Mount a laser scanner on the nose of an outdoor robot that has no suspension. Heights are above ground; y is measured from the vehicle's middle.

Two horizontal slotted beams, 20 mm high, cross the nose with their front faces flush. Their centres are at 370 and 515 mm. Each takes M5 nuts anywhere along its slot.

The scanner weighs 0.8 kg and is 124 mm wide, with 1 mm ledges at its sides. Its flat back has four M5 threads, 10 mm deep, 84 mm apart across and 70 mm in height, centred at 443 mm. Its centre of mass lies about 70 mm ahead of its back.

A stop box on the upper beam begins at y = −96. The mount must come off with its scanner from the front. Rain and dust reach it. Two a year.

Both the beams and the scanner's back are flat and upright, so a flat plate between them is enough. I cut it by laser from 3 mm 5052 and paint it black.

It is 165 mm high, from the lower edge of the lower beam to the upper edge of the upper one, and 160 mm wide. That leaves 16 mm to the stop box. The scanner is screwed on from behind first. Its four holes all fall between the beams, so the screw heads find room there.

The outer four screws stand at y = ±71. Their 9.5 mm heads then clear the scanner's ledges by about 3 mm, and a straight key reaches them from the front. All eight holes are 5.5 mm.

The scanner's weight tips the plate with 0.8 × 9.81 × 0.07 = 0.55 Nm, which is 4 N over the 145 mm between the screw rows. Even hard jolts leave the plate lightly loaded.

The part in build123d (millimetres):

```python
"""Front scanner plate, drawn flat: x is the brief's y, y is the height above ground, and z runs ahead from the beams' front faces."""

import math
from build123d import *

BAR = 20
CROSS_Z = (370, 515)
SCANNER_W, SCANNER_H, SCANNER_Z, SCANNER_FEET = 124, 150, 368, (84, 70)
MOUNT_T = 3
CLEAR = {2.5: 2.9, 3: 3.4, 4: 4.5, 5: 5.5, 6: 6.6, 8: 9}
DOWN = (Align.CENTER, Align.CENTER, Align.MAX)
CUT = Mode.SUBTRACT


def grid(length, width, x=0, y=0):
    return [(x + i * length / 2, y + k * width / 2) for i in (-1, 1) for k in (-1, 1)]


def rounded(points, plane=Plane.XY):
    """The sketch of a polygon; a third number is that corner's radius."""
    face = Face(Wire.make_polygon([p[:2] for p in points]))
    for p in points:
        if len(p) == 3:
            face = face.fillet_2d(p[2], [min(face.vertices(), key=lambda v: math.dist((v.X, v.Y), p[:2]))])
    return plane * (face if face.normal_at().Z > 0 else -face)


def top(z):
    return Plane.XY.offset(z)


def holes(face, points, d, depth):
    with Locations(*[Location(face) * Pos(*p) for p in points]):
        Cylinder(d / 2, depth, align=DOWN, mode=CUT)


def block(x, y, z, r=0, mode=Mode.ADD):
    """A box between pairs of coordinates, its upright edges rounded by r."""
    corners = [(x[0], y[0]), (x[1], y[0]), (x[1], y[1]), (x[0], y[1])]
    extrude(rounded([(*c, r) if r else c for c in corners], top(z[0])), z[1] - z[0], mode=mode)


def both(half):
    return -half, half


SCANNER_MOUNT_BOLTS = [(y, z) for y in both(SCANNER_W / 2 + 9) for z in CROSS_Z]
x = both(SCANNER_W / 2 + 18)
y = (CROSS_Z[0] - BAR / 2, CROSS_Z[1] + BAR / 2)
t = MOUNT_T
bolts = SCANNER_MOUNT_BOLTS + grid(*SCANNER_FEET, 0, SCANNER_Z + SCANNER_H / 2)
d = CLEAR[5]
r = 3

with BuildPart() as plate:
    block(x, y, (0, t), r)
    if bolts:
        holes(top(t), bolts, d, t)

result = plate.part
```
